Exhaust air leaves a cabinet's gas space through two openings in a steel deck. We need a hood over them that gathers the air into one round duct; 300 a year.

Measure from mid-width, the cabinet's front and the deck's top. One opening is a slot 360 mm wide, from 49 to 89 mm back. The other is a 40 mm hole, 170 mm right and 180 mm back. The duct is a steel tube, 110 mm outside and 106 mm inside, standing on the hood 180 mm back at mid-width.

Around the hood are live electrics in room air, so gas must not escape into them. The front controls reach 38 mm back, and the stop button's contacts overhang further, 35 mm above the deck. A wire opening in the deck starts 250 mm back. The side walls are 554 mm apart.

Suction is 200 Pa at most. The air is at 5 to 40 °C and may carry traces of silane or ammonia.

Height is the size that matters, because air from the sides must turn up into the duct. The hood has 26.5 mm clear inside. The ring-shaped passage under the duct's mouth is then π × 106 × 26.5 = 8,820 mm², the same as the duct's bore. A lower hood would throttle the flow there. With its sheet it stands 28 mm high, 7 mm below the button's contacts.

The plan is 400 × 200 mm, from 45 to 245 mm back. This covers both openings and stays clear of the controls in front and the wires behind.

It is an open-bottomed pan of 1.5 mm DC01 steel, laser cut and folded, with its rim and corners welded shut. Suction presses on the top with only 200 Pa × 0.08 m² = 16 N, so thin sheet will do. Any pinhole would draw room air in.

The outlet hole is 106 mm, equal to the tube's bore. The tube's 2 mm wall thus stands on the sheet and can be welded all round, with no step in the flow. Powder coating follows.

CAD program (OpenSCAD, mm):

```openscad
// Plenum: the hood, way up as it stands. x points right, y back and z up from the middle of its top face,
// which lies at mid-width, 145 mm behind the cabinet's front and 28 mm above the deck's top.

$fn = 192;

DUCT_SHEET = 1.5;
BEND_R = 2;
CORNER_GAP = 0.2;  // the corners are drawn open as they leave the brake; the weld fills them and is dressed round
PLENUM_W = 400;
PLENUM_L = 200;
PLENUM_H = 28;
PLENUM_Y = 145;
COLLAR_Y = 180;
COLLAR_D = 110;
COLLAR_WALL = 2;
COLLAR_BORE = COLLAR_D - 2 * COLLAR_WALL;
eps = 0.01;

// Area under a sheet face with two rounded top corners, its top on y = 0.
module arch(width, deep, radius) {
    hull() {
        for (side = [-1, 1])
            translate([side * (width / 2 - radius), -radius])
                circle(radius);
        translate([-width / 2, -deep])
            square([width, deep - radius]);
    }
}

// Section of a sheet with a square bend down at each side.
module folded(across, deep, thickness, radius) {
    difference() {
        arch(across, deep, radius + thickness);
        translate([0, -thickness])
            arch(across - 2 * thickness, deep - thickness + eps, radius);
    }
}

// A sheet with its outer face on z = 0 and four flanges folded down, relieved at the corners.
module pan(width, length, deep, thickness) {
    bend = BEND_R + thickness;
    for (form = [[0, width, length], [90, length, width]]) {
        across = form[1];
        along = form[2];
        rotate([90, 0, form[0]]) {
            linear_extrude(height = along - 2 * bend, center = true)
                folded(across, deep, thickness, BEND_R);
            linear_extrude(height = along - 2 * (thickness + CORNER_GAP), center = true)
                for (x = [-across / 2, across / 2 - thickness])
                    translate([x, -deep])
                        square([thickness, deep - bend]);
        }
    }
}

module plenum() {
    difference() {
        pan(PLENUM_W, PLENUM_L, PLENUM_H, DUCT_SHEET);
        translate([0, COLLAR_Y - PLENUM_Y, -DUCT_SHEET - eps])
            cylinder(h = DUCT_SHEET + 2 * eps, r = COLLAR_BORE / 2);
    }
}

plenum();
```
